Under the tip of a robot's forearm, a tool shaft and a guide rod come out. This part encloses and seals the place and guides the rod.

Datum: the forearm's flat underside, depths downward; x 0 at the tool axis.
- Turning on the tool axis: a hub of 90 mm to 1 mm deep, a disc of 87 mm to 16 mm, a flange of 62 mm with screw heads under it to 28 mm, then a 40 mm sleeve that passes out below.
- Rod: 20 mm, sliding, at x 83. Its linear bush, 32 × 42 mm, stands 5 mm up into the forearm. Side load about 300 N.
- A screw's end, 15 mm thick, reaches 9 mm deep at x 120; the nut on it, 25 mm across, reaches 4 mm deep.
- Bought seals: 40 × 52 × 7 and 20 × 28 × 5 mm.
- M4 threads in the forearm: (0, ±53) and (139, ±22).
- The sides must stay within 65 mm of the line through tool and rod, to clear the folded arm.
- IP54, splashes; 400 a year.

Seal and bush must sit true to two moving shafts, so all seats are bored from the top face in one set-up, in a block of 6061. It is then tumbled and painted.

Round the tool axis the bores step down with what turns in them: 92, 66, then a 52 mm seat for the seal and 42 mm to the outside. The bush sits 37 mm deep in a 32 mm bore. Its upper 5 mm enter the forearm and line the housing up with it. The wiper sits directly below. A blind pocket of 28 mm takes the screw's end and its nut. The flat joint with the forearm has no gasket and needs sealing compound.

Outside, the housing narrows in three tiers, with front radii of 58, 47.5 and 41 mm, and is 46 mm deep in all. The top tier carries the four screws, whose heads are sunk from below. The two front counterbores are shifted 1.2 mm outward. On the screws' own axes the 11.1 mm cutter would graze the middle tier.

The model, in FreeCAD:

```python
"""Nose housing, drawn where it sits on the forearm, with x and y from the elbow's axis: z runs upward, the forearm's flat underside is at z = 421 and the tool axis at x = -450."""

import math
import FreeCAD as App
import Part
from FreeCAD import Vector

FOREARM = 450
LEAD_IN = 0.5  # at the mouth of every seat
TOOL_X, ROD_X, SCREW_X = -FOREARM, -367, -330
FRAME_UNDER = 421
NOSE_TIERS = [(FRAME_UNDER, 402, 58, -300, 32), (402, 385, 47.5, -324, 30), (385, 375, 41, -330, 28)]
NOSE_SCREWS = [(TOOL_X, 53), (TOOL_X, -53), (-311, 22), (-311, -22)]
SPLINE_NUT_D = 40
SPLINE_NUT_Z = 336
SPLINE_NUT_L = 71
SPLINE_FLANGE_D = 62
ROD_D = 20
SCREW_FOOT = 412
BUSH_D = 32
BUSH_Z = 384
NOSE_SEAL = (40, 52, 7)
ROD_WIPER = (20, 28, 5)
ROLL_GEAR_HUB_D = 90
UP, DOWN = Vector(0, 0, 1), Vector(0, 0, -1)
CLEARANCE = {3: 3.4, 4: 4.5, 5: 5.5, 6: 6.6, 8: 9, 12: 14}


def level(points, z):
    return [(x, y, z) for x, y, *_ in points]


def holes(kind, d, at, way, depth, through=False):
    """Cutters for equal holes. kind: drill, pocket (milled) or seat (bored, with a lead-in)."""
    r, end = d / 2, depth + 0.01 * through
    cutters = []
    for point in at:
        mouth = Vector(*point)
        start = mouth - way * 0.01
        if kind == "seat":
            cone = Part.makeCone(r + LEAD_IN + 0.01, r, LEAD_IN + 0.01, start, way)
            bore = Part.makeCylinder(r, end - LEAD_IN, mouth + way * LEAD_IN, way)
            cutters.append(cone.fuse(bore))
        else:
            cutters.append(Part.makeCylinder(r, end + 0.01, start, way))
    return cutters


def nose_tier(tier):
    """A tier with a half-round front about the tool axis and two rounded rear corners."""
    top, z, r, rear, corner = tier
    x, y = rear - corner, r - corner
    bend = corner * math.sqrt(0.5)
    edges = [
        Part.Arc(Vector(TOOL_X, r, z), Vector(TOOL_X - r, 0, z), Vector(TOOL_X, -r, z)),
        Part.LineSegment(Vector(TOOL_X, -r, z), Vector(x, -r, z)),
        Part.Arc(Vector(x, -r, z), Vector(x + bend, -y - bend, z), Vector(rear, -y, z)),
        Part.LineSegment(Vector(rear, -y, z), Vector(rear, y, z)),
        Part.Arc(Vector(rear, y, z), Vector(x + bend, y + bend, z), Vector(x, r, z)),
        Part.LineSegment(Vector(x, r, z), Vector(TOOL_X, r, z)),
    ]
    face = Part.Face(Part.Wire([e.toShape() for e in edges]))
    return face.extrude(Vector(0, 0, top - z))


NUT_PILOT = 2
ADAPTER_Z = SPLINE_NUT_Z + SPLINE_NUT_L - NUT_PILOT
NOSE_UNDER, NOSE_SCREW_SEAT, NOSE_CHAMFER = NOSE_TIERS[-1][1], 412, 3
NOSE_FLOOR, NOSE_SEAL_Z = ADAPTER_Z - 1, NOSE_UNDER + 6
NOSE_ABOVE = [
    holes("pocket", ROLL_GEAR_HUB_D + 2, [(TOOL_X, 0, FRAME_UNDER)], DOWN, FRAME_UNDER - NOSE_FLOOR),
    holes("pocket", SPLINE_FLANGE_D + 4, [(TOOL_X, 0, NOSE_FLOOR)], DOWN, NOSE_FLOOR - NOSE_SEAL_Z - NOSE_SEAL[2]),
    holes("seat", NOSE_SEAL[1], [(TOOL_X, 0, NOSE_SEAL_Z + NOSE_SEAL[2])], DOWN, NOSE_SEAL[2]),
    holes("pocket", SPLINE_NUT_D + 2, [(TOOL_X, 0, NOSE_SEAL_Z)], DOWN, NOSE_SEAL_Z - NOSE_UNDER, True),
    holes("seat", BUSH_D, [(ROD_X, 0, FRAME_UNDER)], DOWN, FRAME_UNDER - BUSH_Z),
    holes("seat", ROD_WIPER[1], [(ROD_X, 0, BUSH_Z)], DOWN, ROD_WIPER[2]),
    holes("drill", ROD_D + 1, [(ROD_X, 0, BUSH_Z - ROD_WIPER[2])], DOWN, BUSH_Z - ROD_WIPER[2] - NOSE_UNDER, True),
    holes("pocket", 28, [(SCREW_X, 0, FRAME_UNDER)], DOWN, FRAME_UNDER - SCREW_FOOT + 3),
    holes("drill", CLEARANCE[4], level(NOSE_SCREWS, FRAME_UNDER), DOWN, FRAME_UNDER - NOSE_SCREW_SEAT, True),
]
NOSE_BELOW = [holes("pocket", 11.113, [(x, y + math.copysign(1.2, y) * (x == TOOL_X), NOSE_TIERS[0][1]) for x, y in NOSE_SCREWS], UP, NOSE_SCREW_SEAT - NOSE_TIERS[0][1])]

upper, middle, lower = [nose_tier(tier) for tier in NOSE_TIERS]
step = [e for e in middle.Edges if abs(e.CenterOfMass.z - NOSE_TIERS[1][1]) < 1e-3]
middle = middle.makeChamfer(NOSE_CHAMFER, step)
housing = upper.fuse(middle).fuse(lower).removeSplitter()
for group in NOSE_ABOVE + NOSE_BELOW:
    for cutter in group:
        housing = housing.cut(cutter)

result = housing.removeSplitter()
Part.show(result)
```
